- Ties the two legs at one end of a sawhorse, so that they can't spread under load.
- Datum: the stud it stays on. The second stud is 238 mm away, level with the first when the horse stands.
- Both are M6 studs, 8.5 mm long, on round seats 12 mm across. A hand knob on each clamps the brace, and needs at least 5 mm of thread.
- The user slackens both knobs half a turn, without taking them off, and swings the brace up off the second stud to lie along its own leg.
- A fitting on that leg has its edge 13.5 mm from the first stud's centre, and the brace must turn past it.
- Tension: 180 N at the working load; 270 N for proof.
- Outdoor use; 100,000 a year.

The force is pure tension, so a flat strip is enough. One end has a 6.6 mm hole to turn on. The other has a slot of the same width, open at its lower edge, which drops over the second stud from above with its knob still on.

The slot makes the weak spot. Only 5.7 mm of the 18 mm width is left above the stud, and the pull lies about 6 mm off its centre. At 180 N that gives roughly 105 MPa, and 160 at the proof load. S235 at 2.28 mm carries it, and leaves 6.2 mm of stud for the knob.

The strip runs 13 mm past the second stud, so there is a solid nose outside the slot. The pivot end is rounded to 9 mm and clears the fitting beside it by 4.5 mm. Corners at the hook are rounded to 1.5 mm for the hands.

Pierced and blanked at one stroke, then tumbled and powder coated.

The part in CadQuery (millimetres):

```python
"""Brace."""

from math import radians, sin
import cadquery as cq

M6_HOLE = 6.6
SPLAY = 13
BOLT_X = 29
STUD_DROP = 400  # below the leg bolt
BRACE_W, BRACE_T, BRACE_NOSE, BRACE_CORNER = 18, 2.28, 13, 1.5
BRACE_SPAN = 2 * (BOLT_X + STUD_DROP * sin(radians(SPLAY)))


def brace_blank():
    """About the pivot; the slot at the other end drops over the second stud."""
    end = -(BRACE_SPAN + BRACE_NOSE)
    slot = (
        cq.Workplane("XY")
        .center(-BRACE_SPAN, -BRACE_W / 2)
        .slot2D(BRACE_W + M6_HOLE, M6_HOLE, 90)
        .extrude(BRACE_T)
    )
    return (
        cq.Workplane("XY")
        .moveTo(0, -BRACE_W / 2)
        .threePointArc((BRACE_W / 2, 0), (0, BRACE_W / 2))
        .lineTo(end, BRACE_W / 2)
        .lineTo(end, -BRACE_W / 2)
        .close()
        .extrude(BRACE_T)
        .cut(slot)
        .edges("|Z")
        .filter(lambda e: e.Center().x < -1 and abs(e.Center().y) > M6_HOLE)
        .fillet(BRACE_CORNER)
    )


pivot_hole = cq.Workplane("XY").circle(M6_HOLE / 2).extrude(BRACE_T)
brace = brace_blank().cut(pivot_hole)

result = brace
```
